- Holds and covers a radio antenna (2.4 and 5.8 GHz) on top of a drone's front motor pod.
- Datum: motor axis, with x outboard and z up it from the arm's axis.
- Pod top at z 14. It has a well from x 11 to 34.5, 25 wide across the arm, corners R6, at least 8 deep. Small tapping screws enter from both sides at x 22.75, z 10.
- The antenna is 66 long: Ø11.8 for the first 10, then narrowing to Ø7. Its lead comes up through the well.
- The motor axis leans 7° inboard at the top; the antenna must stand upright across that lean.
- Rain, propeller vibration, knocks in transport.
- 120 a year.

Metal or carbon would screen the antenna, so the mast is nylon. Sintering in PA12 gives a closed hollow that leans, with no core to pull.

A spigot 8 mm deep fits the pod's well with 0.13 to 0.25 mm of play a side and takes the two side screws. Above it the mast rises 68 mm, from 30 × 31 mm at the foot to 19 × 22 mm at the top. Its walls run straight between their sections, inside and out, which leaves about 1.5 mm or more all round. A smooth outer loft through the same sections would draw the inboard one in to about 0.9 mm near z 37, less than the 1 mm that a sintered wall should have when it must take knocks.

The antenna's 12 mm bore is tilted 7° outboard to cancel the motor's lean. That carries the antenna's tip 8 mm outboard, and the mast leans the same way to keep clear around it. The bore grips only the thick base, where the antenna is bonded. It is open below, so antenna and lead go in from underneath and the top stays closed to rain.

The model, in build123d:

```python
"""Antenna mast."""

from build123d import *

PLAY = 0.25
SMALL_PILOT = 1.75
FRONT = dict(tip=(-294, 348, 268), heading=121, length=273, lean=7, twist=2, roll=-8, stub=35, stow=-9)
TOWER_TOP = 14
WELL_X, WELL_Y, WELL_DEPTH, MAST_SCREW_Z = (11, 34.5), 12.5, 8, 10
WELL_MID = sum(WELL_X) / 2
MAST_ROWS = [(TOWER_TOP, 8, 38, 15.5, 9), (24, 13, 38.5, 14, 9), (50, 18, 40, 12.5, 8), (82, 23, 42, 11, 7)]  # z, x from, x to, half width, corner
MAST_AXIS = Pos(WELL_MID, 0, TOWER_TOP - WELL_DEPTH + 1) * Rot(0, FRONT["lean"], 0)
ADD = Mode.ADD
CUT = Mode.SUBTRACT


def outline(corners, inset=0):
    """A sketch through corners, rounded where they carry a radius."""
    with BuildSketch(mode=Mode.PRIVATE) as sketch:
        Polygon(*[c[:2] for c in corners], align=None)
        for u, v, radius in (c for c in corners if len(c) == 3 and c[2]):
            fillet(sketch.vertices().sort_by_distance((u, v, 0))[0], radius)
        if inset:
            offset(amount=-inset)
    return sketch.sketch.face()


def oblong(u0, u1, v0, v1, radius=0):
    return outline([(u0, v0, radius), (u1, v0, radius), (u1, v1, radius), (u0, v1, radius)])


def pad(sketch, low, high, plane=Plane.XY, mode=ADD):
    """Extrudes a sketch between two heights over a plane."""
    add(Solid.extrude(plane.offset(low) * sketch, plane.z_dir * (high - low)), mode=mode)


def block(x0, x1, y0, y1, z0, z1, radius=0, mode=ADD):
    pad(oblong(x0, x1, y0, y1, radius), z0, z1, mode=mode)


def boss(d, z0, z1, at=((0, 0),), plane=Plane.XY, mode=ADD):
    add([Solid.make_cylinder(d / 2, z1 - z0, Plane(plane.from_local_coords((u, v, z0)), plane.x_dir, plane.z_dir)) for u, v in at], mode=mode)


def bore(d, z0, z1, at=((0, 0),), plane=Plane.XY):
    boss(d, z0, z1, at, plane, CUT)


def well_spigot():
    """The plug by which the mast sits in its pod."""
    block(WELL_X[0] + PLAY, WELL_X[1] - PLAY, PLAY / 2 - WELL_Y, WELL_Y - PLAY / 2, TOWER_TOP - WELL_DEPTH, TOWER_TOP, 6)
    bore(SMALL_PILOT, -WELL_Y, WELL_Y, [(WELL_MID, MAST_SCREW_Z)], Plane.XZ)


wall = 1.6
with BuildPart() as mast:
    loft([Plane.XY.offset(z) * oblong(x0, x1, -y, y, r) for z, x0, x1, y, r in MAST_ROWS], ruled=True)  # a smooth loft would thin the inboard wall
    chamfer(mast.faces().sort_by(Axis.Z)[-1].edges(), 1)
    loft([Plane.XY.offset(z + lift) * oblong(x0 + wall, x1 - wall, wall - y, y - wall, r - wall) for (z, x0, x1, y, r), lift in zip(MAST_ROWS[1:], (-2, 0, -2))], ruled=True, mode=CUT)
    well_spigot()
    with Locations(MAST_AXIS):
        bore(12, -3, 20)

result = mast.part
```
